In a robot's wrist joint, this part holds the motor's stator in line with the reducer, and carries what stacks behind it. Heights run from the housing's web, on which it seats. Twelve M3 screws on a 71 mm circle come through the web, and clamp the reducer to its other side against a peak of 37 N m; the reducer's 64 mm body also comes through, 13 mm high. The stator, 60 mm across, lies from 23.5 to 33.5 mm, and its windings stand out 4.5 mm at each end. The rotor's rear bearing, 32 mm outside, lies from 39 to 46 mm, pushed by a 31.6 mm wave washer, 1.6 mm high when seated.

At 46 mm sits a brake with a 36 mm bore, 4 mm deep, and three M2.5 screws on 42.5 mm, evenly spaced from 0°. Five M3 posts stand on 57 mm, at 0°, 45°, 135°, 225° and 315°. The motor's leads leave to the rear at 180°, 26 mm from the axis. The housing leaves 78 mm of room. Brake torque is 0.6 N m, and the windings' heat must get out. 3,000 a year.

Reducer, stator and bearing must share one axis, so I turn all their seats in one piece of 6061 aluminium, which also leads the windings' heat to the housing.

From the web up, the inside steps down: 64 mm over the reducer's body, 60.06 mm for the stator, leaving 0.03 mm a side for adhesive, then 32 mm for the bearing. A 1 mm shoulder stops the stator at the right height. The floor begins 1 mm beyond the windings.

The flange is 77 mm across and 6 mm thick, threaded for the twelve screws. The reducer's 37 N m puts 87 N on each at 35.5 mm from the axis; with a friction of 0.15 that takes 580 N of clamping force, and an M3 screw gives about 2 kN. The wall is 2 mm over the reducer and 2.5 mm round the stator, plenty for 0.6 N m.

The 7 mm floor holds the bearing and the threads for brake and posts. A boss 3.5 mm high centres the brake, and its inner lip backs the wave washer. The leads pass through a 12 × 5 mm slot.

The model, in CadQuery:

```python
"""Wrist stator carrier. The web's face, from which the brief's heights run, is at z = -35.5; z points toward the brake."""

import math

import cadquery as cq

RUNNING_GAP = 0.5  # between a housing and the link that it turns
SLIP = 0.04  # a spigot is this much under its bore
BOND = 0.06  # room for adhesive, on the diameter
LEAD_IN = 0.5
POST_ANGLES = (45, 135, 225, 315)  # standoffs under the board
CARRIER_POSTS = (0, *POST_ANGLES)  # the first, at the side port, takes a cable tie
BRAKE_ANGLES = (0, 120, 240)
GEAR_SCREWS = 12
BEARING_WIDE = 7
PILOT_HIGH = 3.5  # boss that centres the brake

front = 62
# strain wave unit, size 17, short series
gear_pcd, gear_body, gear_up, gear_down, gear_length = 71, 64, 20, 20, 48
gear_screw, web = (3, 20), 7
# frameless motor 60 x 10
stator, stack, winding, rotor_step = 60, 10, 4.5, 1.5
carrier_flange, carrier_sleeve, carrier, window, window_r = 77, 68, 65, (12, 5), 26
bearing, wave = (20, 32), (31.6, 26.4, 0.4, 1.6)
brake_pcd, brake_screw, pilot = 42.5, (2.5, 25), 36
post_pcd = 57

# heights along the joint's axis, from the output to the cap
output_z = -front - RUNNING_GAP
seat_z = output_z + gear_up
web_z = seat_z + web
gear_end_z = seat_z + gear_down
input_z = output_z - 1 + gear_length
rotor_z = input_z + rotor_step
stack_z = rotor_z + 2
floor_z = stack_z + stack + winding + 1
back_z = floor_z + BEARING_WIDE


def ring_of(pcd, angles):
    """Places on a bolt circle: so many evenly spaced, or at these angles."""
    angles = [360 * k / angles for k in range(angles)] if isinstance(angles, int) else angles
    return [(pcd / 2 * math.cos(math.radians(a)), pcd / 2 * math.sin(math.radians(a))) for a in angles]


def broken(corners):
    """Corners (radius, z) of a turned outline; a third number chamfers that corner."""
    points = []
    for k, corner in enumerate(corners):
        here = cq.Vector(*corner[:2])
        beside = [cq.Vector(*c[:2]) for c in (corners[k - 1], corners[(k + 1) % len(corners)])]
        points += [here + (p - here).normalized() * corner[2] for p in beside] if len(corner) > 2 else [here]
    return [(p.x, p.y) for p in points]


# Outside and inside, both from the flange.
flange_z, step_z, top = web_z + 2 * gear_screw[0], gear_end_z + 1, back_z + PILOT_HIGH
seat, stop_z, spring_z = (stator + BOND) / 2, stack_z + stack, back_z + wave[3]
outside = [
    (carrier_flange / 2, web_z, 0.3),
    (carrier_flange / 2, flange_z, 0.3),
    (carrier_sleeve / 2, flange_z),
    (carrier_sleeve / 2, step_z + 1),
    (carrier / 2, step_z + 3),
    (carrier / 2, back_z, LEAD_IN),
    ((pilot - SLIP) / 2, back_z),
    ((pilot - SLIP) / 2, top, LEAD_IN),
]
inside = [
    (gear_body / 2, web_z, LEAD_IN),
    (gear_body / 2, step_z),
    (seat, step_z, LEAD_IN),
    (seat, stop_z),
    (stator / 2 - 1, stop_z),
    (stator / 2 - 1, floor_z),
    (bearing[1] / 2, floor_z, LEAD_IN),
    (bearing[1] / 2, spring_z),
    (wave[1] / 2 - 0.5, spring_z),
    (wave[1] / 2 - 0.5, top),
]

body = (
    cq.Workplane("XZ")
    .polyline(broken(outside + inside[::-1]))
    .close()
    .revolve(360, (0, 0, 0), (0, 1, 0))
)

gear_holes = (
    cq.Workplane("XY", origin=(0, 0, web_z))
    .pushPoints(ring_of(gear_pcd, GEAR_SCREWS))
    .circle(gear_screw[0] / 2)
    .extrude(2 * gear_screw[0])
)
carrier_threads = (  # for the standoffs
    cq.Workplane("XY", origin=(0, 0, back_z))
    .pushPoints(ring_of(post_pcd, CARRIER_POSTS))
    .circle(3 / 2)
    .extrude(-BEARING_WIDE)
)
brake_threads = (
    cq.Workplane("XY", origin=(0, 0, back_z))
    .pushPoints(ring_of(brake_pcd, BRAKE_ANGLES))
    .circle(brake_screw[0] / 2)
    .extrude(-BEARING_WIDE)
)
lead_window = (  # window for the motor's leads
    cq.Workplane("XY", origin=(-window_r, 0, floor_z))
    .slot2D(*window, 90)
    .extrude(BEARING_WIDE)
)

result = body.cut(gear_holes).cut(carrier_threads).cut(brake_threads).cut(lead_window)
```
